The power button of a toy drone passes a thumb's push through the deck to a small switch, which needs 1.6 N and 0.25 mm of travel, returns by itself, and may see a 30 N push. Taking the top of the switch's plunger as datum, the plunger is 2.0 mm across and stands 2.5 mm above the switch body; the deck's hole above it is 9.4 mm across, opens to 10.0 mm at its lower mouth 3.7 mm up, has a flat ring round that mouth out to 11.6 mm, and meets the deck's surface 5.5 mm up. The deck is lowered over the button in assembly, so the button has to stand on the switch unaided, and afterwards it must neither fall out nor be held down by the deck.

Everything here hangs on the plunger, so the button has a central stem that stands on it. A 2.1 mm cup reaches 1.8 mm down over the plunger and keeps the button upright while the deck comes down. It ends 0.7 mm above the switch body, so the 0.25 mm stroke is free.

The cap is 9 mm across in the 9.4 mm hole, ends 0.1 mm above the deck and has a shallow dish for the thumb. A flange 11 mm across catches under the ring round the hole. It lies 0.3 mm below that ring at rest, so that tolerances cannot press the switch.

I mould it in ABS. The cap is about 1 mm thick, and the stem is cored out above the plunger to avoid a thick lump that would sink. The seat left on the plunger's end is about 1.85 mm², so 30 N gives 16 MPa, which ABS carries.

CAD program (build123d, mm):

```python
"""Power button. It stands on the switch while the upper shell is lowered over it; the origin is the top of its flange."""

import math
from build123d import *

RIB = 0.9
DRAFT = 1
RIB_DRAFT = 0.5
PLAY = 0.1
BUTTON_D = 9
BUTTON_TOP = 48.1
BUTTON_CUP = 1.8  # its stem stands this far over the switch's plunger
BUTTON_SEAT = 46.2
BUTTON_PLAY = 0.3
LEAD_IN = 0.3
BOARD_Z = 38
BOARD_T = 1
SWITCH_H = 3.5
SWITCH_PLUNGER_D = 2


def lean(height, angle=DRAFT):
    return abs(height) * math.tan(math.radians(angle))


def post(d, root, tip, draft=RIB_DRAFT):
    """A round post or core, d across at z = tip and wider at z = root."""
    return Solid.make_cone(d / 2 + lean(tip - root, draft), d / 2, abs(tip - root), Plane((0, 0, root), x_dir=(1, 0, 0), z_dir=(0, 0, tip - root)))


def lead_in(d, mouth, way, size=LEAD_IN):
    """The chamfer at the mouth of a bore that runs up (1) or down (-1) from there."""
    return post(d - 2 * PLAY, mouth, mouth + way * (size + PLAY), 45)


FLANGE_Z = BUTTON_SEAT - BUTTON_PLAY

top, stem = BUTTON_TOP - FLANGE_Z, FLANGE_Z - BOARD_Z - BOARD_T - SWITCH_H
with BuildPart() as button:
    with BuildSketch(Plane.XZ):
        with BuildLine():
            Polyline((0, top - 0.2), (BUTTON_D / 2 - 1.3, top - 0.2), (BUTTON_D / 2 - 1, top), (BUTTON_D / 2 - 0.3, top), (BUTTON_D / 2 - 0.05, top - 0.25), (BUTTON_D / 2, 0),
                     (BUTTON_D / 2 + 0.95, 0), (BUTTON_D / 2 + 1, -1), (BUTTON_D / 2 - 1, -1), (BUTTON_D / 2 - 1.1, top - 1.2), (0, top - 1.2), close=True)
        make_face()
    revolve()
    add(post(SWITCH_PLUNGER_D + PLAY + 2 * RIB, top - 1, -stem - BUTTON_CUP))  # hollow stem
    add([post(SWITCH_PLUNGER_D + PLAY, -stem - BUTTON_CUP, -stem), post(1.2, -stem, top - 1.2), lead_in(SWITCH_PLUNGER_D + PLAY, -stem - BUTTON_CUP, 1)], mode=Mode.SUBTRACT)

result = button.part
```
